This piece joins a worn walking aid's left hip drive to its waist frame. Datum: hip axis and the drive's inner face; x back, y up, z outboard, in mm.

1. Drive: M3 threads at 5.9/38.8, 39.2/−2.3, 63.2/33.2, 70.4/64.1; 3 mm dowels at −1.8/37.2, 34/−11.7. Its outline is R40 round the axis, with a tail between tangents that rise rearward at 55° below and 23° above, up to an end face 65.3 from the axis that leans back 9°. Keep its cover screws reachable: −33.4/12.8, 5.6/−35.4, 59.9/64.2, 60.4/23.9.
2. Frame arm: upright flat tube 7×24, edges R3.4, with leads inside. It enters at 100.2/47/−17.5, heading forward and outboard, 57° off z. Its M3 threads lie 12 in, 6.5 above and below centre.
3. Output arm: 44 hub, neck 24 wide and 4.4 thick, inner face z −4.7. Stop it 30° behind and 145° ahead of straight down, on rubber blocks 12×6×2.5.
4. Belt, 4 thick when clamped: M3 at −22/14, −6/−26, 45/11.
5. Sensor board 59×12, bed at z −6.8, running rearward 39° upward from 7 before the axis.
6. Peak 12 Nm; 12.5 W heat; sweat. Yearly: 1,500.

The arm's socket leans 33° out of a shallow plate. Milled from solid, that needs a block about 31 mm thick for a body 8.5 mm deep, so 1,500 a year justify a die casting in A380, which also spreads the heat. It is painted against sweat.

Outer walls have 1.5° of draft, cores 3°, with 0.8 mm fillets at their floors. Under the output arm the plate is 2.2 mm thick and clears it by 1.6 mm; in the sensor board's bed and under the leads it is 1.7 mm thick. The socket and the cable way behind it lie across the die's pull, so a slide drawn out along the arm cores both, the socket undersize; the socket is then milled to 7.12 × 24.12 mm, 22 mm deep. The sleeve leaves 2.9 mm at its broad sides and 3.9 mm above and below, and a cable way runs on from its floor.

The rubber blocks sit 28.6 mm from the axis, where 12 Nm presses with 12/0.0286 = 420 N. They are sunk 1.5 mm so that they cannot slide off. Three bosses, 4 mm high, take the belt's screws, and plain holes let a driver through to the cover screws.

CAD program (CadQuery, mm):

```python
"""Left hip bracket. Die-cast: it carries the drive's reaction into the arm, and the motor's heat out of the base.

Here z starts at the seam of the drive's cover, 7.5 mm outboard of the brief's datum; x and y are the brief's.
"""

import math
import cadquery as cq

HIP_RANGE = (-30, 145)
SEAM = 203
POD_R, TAIL, FLARE = 40, 39, 74
TAIL_SLANT, TAIL_END = -9, 65.3
BASE_IN = -7.5
PLATE_TOP = -13.8
PLATE_IN = -16
SCREW_BOSS = 4.4
TAIL_WALL, HUB_ROOM, CAST_DRAFT, CAST_FILLET = 4, 24.5, 3, 0.8
BUFFER, BUFFER_PROUD, BUFFER_AT = (12, 6, 2.5), 1, 28.6  # sunk in the stop faces; the peak torque presses 8 MPa on it
COVER_SCREWS = [(-17.9, 31), (-17.9, -31), (87, 12.2), (62, -19.4)]
BRACKET_SCREWS = [(29, 26.5), (29, -26.5), (70, -14), (95, 5.5)]
BRACKET_DOWELS = [(22, 30), (19, -30.5)]
EAR_SCREWS, EAR_BOSS_D = [(-22, 14), (-6, -26), (45, 11)], 6
ENCODER_BOARD = (-7, 52, 12, 0.8)
ENCODER_Z = -14.3
LEAD_IN = 0.3
NECK_W = 24
CLOTH_T = 3
STIFFENER_T = 1.5
CLOTH_SQUEEZE = 0.5
CLOTH_GRIP = CLOTH_T + STIFFENER_T - CLOTH_SQUEEZE
TUBE_W = 7
TUBE_H = 24
TUBE_R = 3.4
ARM_Y = 145
ARM_Z = 47
BEND_FROM = 105.5
BEND_R = 80
BEND = 57
ARM_LEG = 32
SOCKET, SLEEVE, ARM_SCREW_AT = 22, (13, 32, 38), (12, 6.5)
ARM_SCREW_HOLE = (3.3, 11)  # it runs on behind the arm, clear of the screw's tip
NOTCH_FLOOR, NOTCH_SLOPE = -10.3, 6  # the cable notch's floor meets that of the cable way without a ridge
SOCKET_PLAY = 0.06
SOCKET_LEAD_IN = 0.5
CABLE_WAY = (4.8, 18)


def sin(degrees):
    return math.sin(math.radians(degrees))


def cos(degrees):
    return math.cos(math.radians(degrees))


def tan(degrees):
    return math.tan(math.radians(degrees))


def polar(r, angle):
    return r * cos(angle), r * sin(angle)


def along_tail(points):
    """Points measured from the hip axis along and across the drive's tail, in x and y."""
    return [(x * cos(TAIL) - y * sin(TAIL), x * sin(TAIL) + y * cos(TAIL)) for x, y in points]


def meet(a, b):
    """Where two lines cross; each is given by the angle of its normal and its distance."""
    across = sin(b[0] - a[0])
    return (a[1] * sin(b[0]) - b[1] * sin(a[0])) / across, (b[1] * cos(a[0]) - a[1] * cos(b[0])) / across


def outline(corners):
    """A closed wire through corners (x, y) or (x, y, radius)."""
    points, ends = [cq.Vector(*c[:2]) for c in corners], []
    for k, (p, corner) in enumerate(zip(points, corners)):
        if len(corner) < 3 or not corner[2]:
            ends.append((p,))
            continue
        u, v = (points[k - 1] - p).normalized(), (points[(k + 1) % len(points)] - p).normalized()
        half, r = math.acos(u.dot(v)) / 2, corner[2]
        ends.append((p + u * (r / math.tan(half)), p + (u + v).normalized() * (r / math.sin(half) - r), p + v * (r / math.tan(half))))
    edges = []
    for here, after in zip(ends, ends[1:] + ends[:1]):
        if len(here) == 3:
            edges.append(cq.Edge.makeThreePointArc(*here))
        if (after[0] - here[-1]).Length > 1e-5:
            edges.append(cq.Edge.makeLine(here[-1], after[0]))
    return cq.Wire.assembleEdges(edges)


def inset(corners, by):
    """The corners of an anticlockwise outline, moved inward."""
    points, moved = [cq.Vector(*c[:2]) for c in corners], []
    for k, (p, corner) in enumerate(zip(points, corners)):
        u, v = (p - points[k - 1]).normalized(), (points[(k + 1) % len(points)] - p).normalized()
        q = p + cq.Vector(-u.y - v.y, u.x + v.x) * (by / (1 + u.dot(v)))
        r = max(corner[2] - math.copysign(1, u.cross(v).z) * by, 0.5) if len(corner) > 2 and corner[2] else 0
        moved.append((q.x, q.y, r))
    return moved


def box(width, height, r=0, at=(0, 0)):
    return [(at[0] + i * width / 2, at[1] + j * height / 2, r) for i, j in ((-1, -1), (1, -1), (1, 1), (-1, 1))]


def span(x0, x1, y0, y1, r=0):
    return box(x1 - x0, y1 - y0, r, ((x0 + x1) / 2, (y0 + y1) / 2))


def drafted(corners, z0, z1, draft=1.0, on=cq.Plane.XY()):
    """A prism that has its size at z0 and narrows toward z1; with a negative draft it widens."""
    far = inset(corners, abs(z1 - z0) * tan(draft))
    wires = [outline(c).moved(cq.Location(on) * cq.Location((0, 0, z))) for c, z in ((corners, z0), (far, z1))]
    return cq.Workplane(obj=cq.Solid.makeLoft(wires, True))


def turned(profile):
    """A solid of revolution about z, from (radius, z) points."""
    wire = outline(profile).moved(cq.Location(cq.Plane.XZ()))
    return cq.Workplane("XZ").newObject([wire]).toPending().revolve(360, (0, 0, 0), (0, 1, 0))


def pin(d, z0, z1, draft=0.0):
    return turned([(0, z0), (d / 2, z0), (d / 2 - abs(z1 - z0) * tan(draft), z1), (0, z1)])


def sunk(d, face, through):
    """A clearance hole from z = face up to z = through, with the 90 degree seat of an ISO 10642 head."""
    head, hole = 2.24 * d + 0.1, d + 0.3
    return turned([(0, face), (head / 2, face), (hole / 2, face + (head - hole) / 2), (hole / 2, through), (0, through)])


def eased(d, z0, z1, mouth=LEAD_IN):
    """A hole from z0 to z1 with a lead-in at z1."""
    r, back = d / 2, math.copysign(mouth, z0 - z1)
    return turned([(0, z0), (r, z0), (r, z1 + back), (r + mouth, z1), (0, z1)])


def each(places, body):
    """The body at each place, which is a location or a point (x, y)."""
    places = [p if isinstance(p, cq.Location) else cq.Location((*p, 0)) for p in places]
    return cq.Workplane(obj=cq.Compound.makeCompound([body.val().moved(p) for p in places]))


def beyond(plane):
    """The space on the side of a plane to which its normal points."""
    return cq.Workplane(plane).rect(400, 400).extrude(200)


def turn(angle):
    return cq.Location((0, 0, 0), (0, 0, 1), angle)


ARM_MOUTH = cq.Location((BEND_FROM, ARM_Y - BEND_R, 0)) * turn(-BEND) * cq.Location((ARM_LEG - SOCKET, BEND_R, 0))
MOUTH_AT = ARM_MOUTH.toTuple()[0]
MOUTH = cq.Plane((MOUTH_AT[1], ARM_Z, MOUTH_AT[0] - SEAM), xDir=(cos(BEND), 0, sin(BEND)), normal=(-sin(BEND), 0, cos(BEND)))
STOP_LINES = [(180 - HIP_RANGE[1], NECK_W / 2 + BUFFER_PROUD), (-HIP_RANGE[0], NECK_W / 2 + BUFFER_PROUD)]


def teardrop(by=0.0, corner=2.0):
    r, end = POD_R - by, (TAIL_SLANT, TAIL_END - by)
    low, top, nose = (TAIL - FLARE, r), (TAIL + FLARE, r), (TAIL + 180, r)
    return [(*meet(low, end), corner), (*meet(end, top), corner), (*meet(top, nose), r), (*meet(nose, low), r)]


def slot_side():
    """All that lies on the output arm's side of the two stop faces."""
    up, down = STOP_LINES
    return [meet(down, (-60, 70)), meet(up, down), meet(up, (125, 70)), polar(110, 170), polar(110, 255)]


TAIL_ROOM = [(28, -7, 1.6), (31, -7, 1.6), (34.5, 2.5, 4), (47.5, 2.5, 2), (58.5, 18, 2), (55, 23, 4), (59, 38, 4), (68, 38.5, 2), (71, 59, 2), (56, 59, 4), (53.5, 63, 2), (10.5, 45, 2), (10.5, 33.5, 4), (3, 32, 1.6), (3.5, 29, 1.6), (27.5, 16.5, 26)]
SOCKET_SECTION = inset(box(TUBE_W, TUBE_H, TUBE_R), -SOCKET_PLAY)
TAIL_FACE = cq.Plane((*polar(TAIL_END + 0.2, TAIL_SLANT), BASE_IN), normal=(*polar(cos(2), TAIL_SLANT), -sin(2)))
BUFFER_SEATS = [turn(a) * cq.Location((d + BUFFER[2] - BUFFER_PROUD, sense * BUFFER_AT, 0)) for (a, d), sense in zip(STOP_LINES, (1, -1))]


def cable_way():
    """From the floor of the arm's socket to the end face of the drive's tail."""
    return drafted(box(*CABLE_WAY, 2.2), SOCKET - 1, SLEEVE[2] + 3, 1.5, MOUTH).intersect(beyond(TAIL_FACE))


def cable_notch():
    """The way on through the bracket's tail wall."""
    floor, half = NOTCH_FLOOR - 1.5, CABLE_WAY[1] / 2 + 0.2
    sides = [(TAIL_SLANT, TAIL_END + 0.2 + (floor - BASE_IN) * tan(2)), (90, ARM_Z + half), (TAIL_SLANT + 180, TAIL_WALL + 2 - TAIL_END), (270, half - ARM_Z)]
    notch = drafted([meet(a, b) for a, b in zip(sides, sides[1:] + sides[:1])], floor, BASE_IN + 1, -2)
    return notch.intersect(beyond(cq.Plane((0, ARM_Z, NOTCH_FLOOR), normal=(0, sin(NOTCH_SLOPE), cos(NOTCH_SLOPE)))))


def arm_screw_places():
    return [
        cq.Location(MOUTH) * cq.Location((SLEEVE[0] / 2, y, ARM_SCREW_AT[0])) * cq.Location((0, 0, 0), (0, 1, 0), 90)
        for y in (-ARM_SCREW_AT[1], ARM_SCREW_AT[1])
    ]


def cored(room):
    """What the die's core takes out above a floor, with round edges."""
    return room.edges("<Z").fillet(CAST_FILLET)


def bracket_casting():
    """The bracket before it is machined, with the slide's core in the socket not drawn."""
    above, sunk_in, boss = BASE_IN + 1, BUFFER[2] - BUFFER_PROUD, EAR_BOSS_D / 2
    casting = drafted(teardrop(0, 4.5), BASE_IN, PLATE_IN, 1.5).edges("<Z").fillet(1.2)
    casting = casting.union(drafted(box(*SLEEVE[:2], SLEEVE[0] / 2 - 0.1), 0, SLEEVE[2], 0, MOUTH))
    # The plate runs on into the sleeve without a notch
    casting = casting.union(drafted(span(TAIL_END, TAIL_END + 13, ARM_Z - 10, ARM_Z + 10, 2), PLATE_IN, PLATE_IN + 4, -CAST_DRAFT))
    casting = casting.cut(drafted(teardrop(-0.2, 4.7), BASE_IN, 6, -2))
    hub_room = pin(2 * HUB_ROOM, PLATE_TOP, above, -CAST_DRAFT)
    casting = casting.cut(cored(drafted(slot_side(), PLATE_TOP, above, -CAST_DRAFT).union(hub_room)))
    # The room for the leads, the beds of the buffers and the encoder board, and the bosses for the belt
    casting = casting.cut(cored(drafted(TAIL_ROOM, ENCODER_Z, above, -CAST_DRAFT)))
    buffer_bed = drafted(span(-sunk_in - 1, 0, -BUFFER[0] / 2, BUFFER[0] / 2, 0.5), PLATE_TOP, above, -CAST_DRAFT)
    casting = casting.cut(each(BUFFER_SEATS, buffer_bed))
    encoder_bed = drafted(inset(encoder_outline(), -0.1), ENCODER_Z, above, -CAST_DRAFT)
    casting = casting.cut(encoder_bed.rotate((0, 0, 0), (0, 0, 1), TAIL))
    ear_boss = turned([(0, PLATE_IN + 1), (boss + 1, PLATE_IN + 1), (boss + 1, PLATE_IN), (boss + 0.15, PLATE_IN, CAST_FILLET), (boss, PLATE_IN - CLOTH_GRIP), (0, PLATE_IN - CLOTH_GRIP)])
    casting = casting.union(each(EAR_SCREWS, ear_boss))
    return casting.cut(cable_way()).cut(cable_notch())


def encoder_outline():
    x0, x1, width, _ = ENCODER_BOARD
    return span(x0, x1, -width / 2, width / 2, 2)


r, depth = ARM_SCREW_HOLE[0] / 2, ARM_SCREW_HOLE[1]
arm_screw_hole = turned([(0, -depth - r / tan(59)), (r, -depth), (r, 1), (0, 1)])

bracket = (
    bracket_casting()
    .cut(drafted(SOCKET_SECTION, 0, SOCKET, 0, MOUTH))
    .cut(drafted(inset(SOCKET_SECTION, -SOCKET_LEAD_IN), 0, SOCKET_LEAD_IN, 45, MOUTH))
    .cut(each(along_tail(BRACKET_SCREWS), sunk(3, PLATE_IN, BASE_IN)))
    .cut(each(along_tail(BRACKET_DOWELS), eased(3.05, PLATE_TOP, BASE_IN)))
    .cut(each(EAR_SCREWS, pin(3, PLATE_IN - CLOTH_GRIP, PLATE_TOP)))
    # A driver reaches the cover's screws through these
    .cut(each(along_tail(COVER_SCREWS), pin(SCREW_BOSS, PLATE_IN, BASE_IN)))
    .cut(each(arm_screw_places(), arm_screw_hole))
)

result = bracket
```
